Background: a boom arm is a welded steel box with hoses running through it. Where brackets load it from below, it needs an inner stiffener that keeps its section square.

Requirements, measured from the centre of the box:
- Inside of the box: 180 mm wide, 380 mm high, corner radius 20 mm. Heights vary by about a millimetre from weldment to weldment.
- The box is open on one side while the stiffener is fitted.
- Four hoses, up to 22 mm thick, run side by side with their centres up to 38 mm off the middle. They climb from 125 mm below centre to 13 mm above it, and a 7 mm cable runs 149 mm below.
- A cylinder pushes on the brackets with up to 890 kN an arm.
- 80 a year.

Keeping a box square takes a frame that runs along all four walls, and its middle can be open for hoses. I cut the frame from 10 mm S355 plate by laser and weld it in.

The outside is 179.8 x 378.4 mm with 20 mm corners. That is 0.2 mm under the nominal width and 1.6 mm under the height, so it enters a box that came out low and is tacked against one wall.

The hoses span 98 mm, so the window is 110 mm wide. It is 320 mm high, which lets the same plate serve wherever the hoses are on their climb and clears the low cable by 7 mm. About 35 mm of plate remains at the sides and 29 mm at top and bottom. The window has 30 mm corners and edges chamfered by 0.5 mm, so it does not cut a hose that touches it. A hose that keeps rubbing on the steel would still wear through, so hoses and cable must wear a spiral guard where they pass the window.

The part in CadQuery (millimetres):

```python
"""Arm diaphragm."""

import cadquery as cq

THIN = 10
SEAM = 0.2  # the diaphragm is this much narrower than the inside of its box
EDGE_BREAK = 0.5  # plates too long to be tumbled have their cut edges ground off
ROOM = 1.6  # the diaphragm is this much lower than the nominal inside of its box, and is tacked against one wall
ARM_W, ARM_H, ARM_WALL = 200, 400, 10  # the box's outside width and height, and its wall
ARM_BEND = 20
ARM_SLOT = (110, 320)
SLOT_RADIUS = 30

slot = (
    cq.Workplane("YZ")
    .rect(*ARM_SLOT)
    .extrude(THIN, both=True)
    .edges("|X")
    .fillet(SLOT_RADIUS)
)

result = (
    cq.Workplane("YZ")
    .rect(ARM_W - 2 * ARM_WALL - SEAM, ARM_H - 2 * ARM_WALL - ROOM)
    .extrude(THIN / 2, both=True)
    .edges("|X")
    .fillet(ARM_BEND)
    .cut(slot)
    # the outline and the opening, on both faces
    .faces("|X")
    .edges()
    .chamfer(EDGE_BREAK)
)
```
